Socket contact for a car charging connector, 16 A. Distances run rearward from the connector's rim.

- A 6 mm car pin enters from the front. Contact must begin at 13 mm.
- The plastic bore around the contact is 8.6 mm across at 10, widening to 9.15 at 38 and 9.4 at 42.5. It ends at 46 in a flat face with a 9.9 mm mouth.
- A retaining plate lies at 48, with a 6.2 mm hole.
- A 7 x 1.5 O-ring at 42.5 must keep water from passing.
- A 2.5 mm² core is crimped on behind the plate.

Seven contacts mate together below 100 N, so aim for about 5 N of friction here. Four per product make 120,000 a year.

The pin needs a spring contact and the core a crimp, and water must not pass between them. One piece of phosphor bronze turned from bar gives all three; silver plating keeps contact resistance low.

Two crossed slits, 0.8 mm wide, make four fingers 19 mm long. Only a 4 mm land at the tips, bored 5.7, touches the pin. Behind it the bore is relieved to 6.4, leaving fingers 0.8 mm thick. The pin spreads each by 0.15 mm, at an estimated 4 N, so friction is 4 x 4 x 0.3 = 5 N. Spread, the 8 mm fingers measure 8.3 and clear the bore. They keep about 15 mm² of metal for 16 A.

Behind the fingers the body is solid. Its 7 mm groove squeezes the O-ring to 1.2 mm, 20%. An 11 mm collar fills the space from 46 to 48 and takes the pin's push. The barrel, 4.2 outside and 2.4 inside, takes 7 mm of core.

CAD program (build123d, mm):

```python
"""Power socket."""

from math import copysign, radians, tan
from build123d import *

CUT = Mode.SUBTRACT
POWER = dict(tube=13.8, pin=6, grip=5.7, relief=6.4, fingers=8, ring=7, collar=11, barrel=4.2, wire=2.4, mouth=13, slit=0.8)
BORE_END, SLIT_END, SEAT_Z, RING_Z, COLLAR_Z, RETAINER_Z, SOCKET_END = 34, 32, 38, 41.5, 46, 48, 57
LAND = 4
RING_GROOVE = 2
RING_ROOM = 2.4
CRIMP_L = 7


def level(z):
    return Plane.XY.offset(z)


def pegs(points, z0, z1, d0, d1=None, mode=Mode.ADD):
    """Round bosses or holes along z, d0 across at z0 and d1 at z1."""
    with Locations(*[(x, y, (z0 + z1) / 2) for x, y in points]):
        if d1:
            Cone(d0 / 2, d1 / 2, z1 - z0, mode=mode)
        else:
            Cylinder(d0 / 2, z1 - z0, mode=mode)


def turned(*profile):
    """A solid of revolution about z from (diameter, z) corners."""
    with BuildPart() as part:
        with BuildSketch(Plane.XZ):
            Polygon(*[(d / 2, z) for d, z in profile], align=None)
        revolve(axis=Axis.Z)
    return part.part


def sleeve(bore, d, z0, z1):
    return turned((bore, z0), (d, z0), (d, z1), (bore, z1))


def drilled(d, mouth, end):
    """A hole that ends in the drill's point."""
    return turned((0, mouth), (d, mouth), (d, end), (0, end + copysign(d / 2 / tan(radians(59)), end - mouth)))


way = POWER

mouth, fingers, grip, ring, collar, barrel, wire = (way[k] for k in "mouth fingers grip ring collar barrel wire".split())
body = ring + RING_ROOM - 0.2
with BuildPart() as contact:
    add(turned((0, mouth), (fingers, mouth), (fingers, SEAT_Z + 0.5), (body, SEAT_Z + 1.5), (body, COLLAR_Z),
               (collar, COLLAR_Z), (collar, RETAINER_Z), (barrel, RETAINER_Z), (barrel, SOCKET_END), (0, SOCKET_END)))
    add(sleeve(ring, collar, RING_Z, RING_Z + RING_GROOVE), mode=CUT)
    add(drilled(grip, mouth, BORE_END), mode=CUT)
    pegs([(0, 0)], mouth, mouth + 0.4, grip + 0.8, grip, CUT)
    pegs([(0, 0)], mouth + LAND, SLIT_END, way["relief"], mode=CUT)
    add(drilled(wire, SOCKET_END, SOCKET_END - CRIMP_L), mode=CUT)
    with BuildSketch(level(mouth)):
        Rectangle(collar, way["slit"])
        Rectangle(way["slit"], collar)
    extrude(amount=SLIT_END - mouth, mode=CUT)

result = contact.part
```
